If the drive overruns, the ram of an electric cylinder must land softly on the bearing block. Your part sits on the back of the ball nut. Its flange face is z = 0, and z points to the rear.

The flange is 40 mm in diameter with two flats 30 mm apart. Four screw heads stand on it, 7 mm in diameter and 2.8 mm high, on a 32 mm circle at 45 degrees to the flats. A 12 mm screw turns through the middle.

At the home position the block's face, a ring from 22 to 41 mm in diameter, is at z = 7. The ram must run 2 mm further before it touches. It can arrive at 200 mm/s with the motor pushing 1,340 N, and the screw heads must never strike. Grease is present. We need 500 a year.

Home position and free travel settle the thickness: 7 - 2 = 5 mm. That stands 2.2 mm above the screw heads. I expect a full overrun to squeeze it by about 1.1 mm, so the heads stay clear; this is to be tested.

Polyurethane of 90 Shore A is firm enough and stands grease. A flat shape with no steps can be cut from sheet with a steel-rule die, which is cheap to make for this number.

The outline follows the flange, 40 mm with flats at 30 mm. The centre hole is 15 mm, 1.5 mm clear of the screw all round. Four open notches, 6.8 mm wide, grip the 7 mm heads and help the glue hold the part. Between notch and centre hole 5.1 mm remains, as wide as the sheet is thick, so the web cuts cleanly.

CAD program (CadQuery, mm):

```python
"""Rear bumper. It covers the back of the nut's flange and stands 2.2 proud of the screw heads."""

import cadquery as cq

NUT_FLANGE_D = 40
NUT_FLATS = 30
NUT_PCD = 32
REAR_BUMPER_ID, REAR_BUMPER_T, HEAD_NOTCH_W = 15, 5, 6.8  # its notches grip the piston screws' heads

flats = cq.Workplane("XY").rect(NUT_FLANGE_D, NUT_FLATS).extrude(REAR_BUMPER_T)

notches = (
    cq.Workplane("XY")
    .polarArray(NUT_PCD, 45, 360, 4)
    .slot2D(NUT_PCD + HEAD_NOTCH_W, HEAD_NOTCH_W)
    .extrude(REAR_BUMPER_T)
)

result = (
    cq.Workplane("XY")
    .circle(NUT_FLANGE_D / 2)
    .circle(REAR_BUMPER_ID / 2)
    .extrude(REAR_BUMPER_T)
    .intersect(flats)
    .cut(notches)
)
```
